Two tension springs in a pair of crimping pliers each need an anchor between two parallel plates. The plates are 2.8 mm thick, 5.9 mm apart inside, and have 3.4 mm holes for the anchor, which also ties them together for good. A hook of 1 mm wire pulls on one anchor with up to 43 N, and a hook of 0.5 mm wire on the other with 2.4 N. The springs are fitted once the plates are joined, from the open side, and must stay near the middle of the gap. Above one anchor a grip leaves 0.8 mm free over the plate. With two in each tool, 100,000 are made a year.

Because the spring comes after the plates are joined, its hook has to slip on sideways, so the anchor is a stud with a neck and not a pin through a closed loop. The neck is 3.5 mm thick and 2 mm wide, which takes the 1 mm wire easily. Shoulders 0.4 mm high on either side keep the hook in the middle.

The springs hardly load it: 43 N at mid-span gives 43 × 5.9 / 4 / 4.2 = 15 MPa in the neck. Riveting loads it far more, and decides how the heads are made. Soft C10C steel will do, cold-headed, with the neck rolled in. The 4.3 mm body is 5.9 mm long and sets the gap.

Tenons of 3.4 mm are riveted over the plates into flat heads, 4.2 mm across. They stand 0.35 mm proud, well inside the 0.8 mm under the grip. They must be formed by orbital riveting. A straight press would need about 13.9 mm² × 500 MPa = 6.9 kN for a head, which is 720 MPa in the 9.6 mm² neck and would squash it. An orbital tool needs about a fifth of that force, and 145 MPa is safe even in soft C10C.

CAD program (CadQuery, mm):

```python
"""Spring stud."""

import math

import cadquery as cq

PLATE = 2.8  # cold-rolled strip, within 0.06
GAP = 5.9  # between the plates
FACE = GAP / 2 + PLATE
TENON, STUD_HEAD, STUD_RIM, STUD_DOME = 3.4, 4.2, 0.3, 0.2  # the least hole that a punch makes, and a head over it
SPRING_STUD = 4.3
STUD_NECK = 3.5
NECK_WIDTH = 2
NECKED_BODY = [(STUD_NECK / 2, 0), (STUD_NECK / 2, NECK_WIDTH / 2), (SPRING_STUD / 2, NECK_WIDTH / 2), (SPRING_STUD / 2, GAP / 2)]
STUD_END = [(TENON / 2, GAP / 2), (TENON / 2, FACE), (STUD_HEAD / 2, FACE), (STUD_HEAD / 2, FACE + STUD_RIM)]
shank = NECKED_BODY + STUD_END
dome = STUD_DOME / 4

rim, z = shank[-1]
dome_radius = (rim**2 + dome**2) / (2 * dome)
half_angle = math.asin(rim / dome_radius) / 2
dome_middle = (dome_radius * math.sin(half_angle), z + dome - dome_radius * (1 - math.cos(half_angle)))

rivet = (
    cq.Workplane("XZ")
    .moveTo(0, 0)
    .polyline(shank, includeCurrent=True)
    .threePointArc(dome_middle, (0, z + dome))
    .close()
    .revolve(360, (0, 0, 0), (0, 1, 0))
    .mirror("XY", union=True)
)

result = rivet
```
